Please design the seal between a subsea junction box and its flat lid. The box is full of mineral oil, held 0.3 bar above the sea round it, at any depth to 300 m.

With the middle of the rim as datum, the rim measures 110 x 140 mm outside with 7 mm corners, and 82 x 112 inside with 10 mm corners. Six M4 screws pull the lid down, at x = ±48 and y = -63, 0 and 63. They pass through the rim, so they pass through the seal as well. When they are tight the lid stands 1.6 mm off the rim. Neither face has a groove. The lid comes off for repairs, and a fresh seal goes in each time. Twelve vehicles a year take one each.

With only 0.3 bar across it and no groove, a flat gasket over the whole rim is enough. Oil decides the rubber: NBR stands mineral oil, where EPDM would swell.

The sheet is 2 mm thick. Closed to 1.6 it is squeezed by a fifth, which presses it on both faces and takes up small unevenness between the screws. Outline and opening follow the rim. Rubber keeps its volume, so when squeezed it bulges about 1.8 mm past both edges, which does no harm there.

The screw holes are 4.5 mm. They lie in the middle of the 14 mm rim and leave 4.75 mm of rubber on either side. The sea can reach the screws under their heads, so there it is the inner 4.75 mm that parts it from the oil. It is laser-cut from sheet, which needs no tool for a dozen a year plus spares.

CAD program (build123d, mm):

```python
"""Box gasket."""

from build123d import *

BOX_SIZE = (110, 140, 50)
BOX_WALL = 14
GASKET_T = 2
BOTH = (1, -1)
LID_HOLES = [(s * (BOX_SIZE[0] - BOX_WALL) / 2, k * (BOX_SIZE[1] - BOX_WALL) / 2) for s in BOTH for k in (-1, 0, 1)]
BOX_CAVITY = (BOX_SIZE[0] - 2 * BOX_WALL, BOX_SIZE[1] - 2 * BOX_WALL, 10)

with BuildPart() as gasket:
    with BuildSketch():
        RectangleRounded(*BOX_SIZE[:2], 7)
        RectangleRounded(*BOX_CAVITY, mode=Mode.SUBTRACT)
        with Locations(*LID_HOLES):
            Circle(2.25, mode=Mode.SUBTRACT)
    extrude(amount=GASKET_T)

result = gasket.part
```
